Hold a battery pack down in a portable therapy unit.

- The pack is 68 x 37 x 18.6 mm, weighs 96 g and lies on 2 mm foam. Datum: the middle of its top face.
- Two screw bosses stand on the pack's long sides, 24 mm each way from the datum. Their tops are level with the pack's top once the foam is squeezed by 0.6 mm.
- Screws are 2.9 mm tapping screws with 5.5 mm heads, driven from above.
- A circuit board's underside lies 8.1 mm above the datum; stay at least 1 mm clear of it.
- Parcel shocks reach 50 g, which throws the pack upward with 47 N.
- Service staff remove the part to change the pack.
- 20,000 a year.

With 47 N in the middle of a 48 mm span, the bending moment is 47 x 48 / 4 = 564 N mm. A flat ABS strip 14.5 mm wide and 2.2 mm thick would see 48 MPa, above the roughly 40 MPa at which ABS yields. Two ribs, 1.4 mm wide and 4.5 mm high, bring that down to 19 MPa.

The whole bar is 6.7 mm high and leaves 1.4 mm under the circuit board. The ribs stand 10.6 mm apart, so the 5.5 mm screw heads and a driver fit between them. Their roots have R0.8, where bending would otherwise meet a sharp corner.

The underside is flat: it lands on pack and bosses together, and that sets the foam's squeeze. Injection moulding suits it well, since all the shape lies in one mould half against a flat plate. The bar is 56 mm long, with a 3.2 mm hole at each boss.

The part in CadQuery (millimetres):

```python
"""Battery bar."""

import math
import cadquery as cq

DRAFT = 1
FINE_DRAFT = 0.6
COVE = 0.8  # radius of the inside corners of mouldings, and at the roots of their ribs and bosses
SCREW_HOLE = 3.2
RIB = 1.4
BAR = 2.2
BAR_WIDTH = 14.5
BAR_RIB_PITCH = 10.6
BATTERY_SPAN = 48
BATTERY_BAR_RIB = 4.5


def lean(height, draft=DRAFT):
    return abs(height) * math.tan(math.radians(draft))


def rib(length, width, root, end):
    """A drafted rib, of those sizes at its free edge."""
    grow = 2 * lean(end - root, FINE_DRAFT)
    return (
        cq.Workplane("XY", origin=(0, 0, root))
        .rect(length + grow, width + grow)
        .extrude(end - root, taper=FINE_DRAFT)
    )


def tray(size, corner, root, end):
    """A drafted block with round corners, of that size at root."""
    outline = cq.Sketch().rect(*size).vertices().fillet(corner)
    return (
        cq.Workplane("XY", origin=(0, 0, root))
        .placeSketch(outline)
        .extrude(end - root, taper=DRAFT)
    )


def row(count, pitch):
    return [pitch * (k - (count - 1) / 2) for k in range(count)]


span = BATTERY_SPAN
rib_height = BATTERY_BAR_RIB

bar = tray((BAR_WIDTH, span + 8), 3, 0, BAR)
for x in row(2, BAR_RIB_PITCH):
    bar = bar.union(rib(RIB, span, 1, BAR + rib_height).translate((x, 0, 0)))

# the roots of the ribs, without the rim of the bar
rib_roots = cq.selectors.BoxSelector(
    (-BAR_WIDTH / 2 + COVE, -span / 2 - COVE, BAR - 0.01),
    (BAR_WIDTH / 2 - COVE, span / 2 + COVE, BAR + 0.01),
)
bar = bar.edges(rib_roots).fillet(COVE)

bar = (
    bar.faces("<Z")
    .workplane(origin=(0, 0, 0))
    .pushPoints([(0, y) for y in row(2, span)])
    .hole(SCREW_HOLE)
)

result = bar
```
